- Couples a servo's output gear to the shaft of its angle sensor; any play here becomes an error in the horn's angle.
- Datum: the key's lower face, on the common axis.
- Gear side: a steel socket, 5.0 round with flats 4.2 apart, from z 0 to 4.0. Above it the gear is hollow, at least 3.2 across.
- Sensor side: a plastic shaft, 3.0 round with flats 2.0 apart, enters from below and ends at z 2.8. Its flats are parallel to the socket's.
- Load: only the sensor's friction, over 190 degrees of travel.
- The key goes into the gear first; the gear is then set down blind on the shaft.
- 20,000 a year.

Play must be nil on both sides, yet the load is tiny, so a slightly elastic part that is pressed both ways does it. Unfilled PA6 yields enough to take up the tolerances.

Outside, the round is 5.08 mm in a 5.0 mm socket and holds the key in place, while the 4.2 mm flats set the angle. Inside, the flats are 1.92 mm apart and grip the 2.0 mm shaft. The round part of the bore is 3.1 mm, so only the flats touch.

The bore is 3.2 mm deep and leaves 0.4 mm over the shaft's end. A 0.8 mm floor closes the top. The mould's gate sits in the middle of that floor, where its stub stands free in the gear's hollow. Chamfers lead the closed end into the socket and the shaft into the bore.

The part in build123d (millimetres):

```python
"""Sensor key. Its outer flats set the angle between the output gear and the sensor; its inner flats grip the shaft without play.
Its closed end carries the gate, whose vestige stands free in the output gear's hollow core."""

from build123d import *

LEAD_IN = 0.3
KEY_D, KEY_FLATS, KEY_LENGTH, KEY_FLOOR, KEY_GRIP = 5.0, 4.2, 4.0, 0.8, 0.08
POCKET_PLAY = 0.1
POT_SHAFT_D = 3.0
POT_FLATS = 2.0


def double_d(z, d, flats):
    with BuildSketch(Plane.XY.offset(z), mode=Mode.PRIVATE) as plan:
        Circle(d / 2)
        Rectangle(flats, 2 * d, mode=Mode.INTERSECT)
    return plan.sketch


def top_edges(builder):
    return builder.edges().group_by(Axis.Z)[-1]


with BuildPart() as key:
    extrude(double_d(0, KEY_D + KEY_GRIP, KEY_FLATS), KEY_LENGTH)
    chamfer(top_edges(key), LEAD_IN)
    extrude(double_d(0, POT_SHAFT_D + POCKET_PLAY, POT_FLATS - KEY_GRIP), KEY_LENGTH - KEY_FLOOR, mode=Mode.SUBTRACT)
    chamfer(key.faces().sort_by(Axis.Z)[0].inner_wires()[0].edges(), 0.2)

result = key.part
```
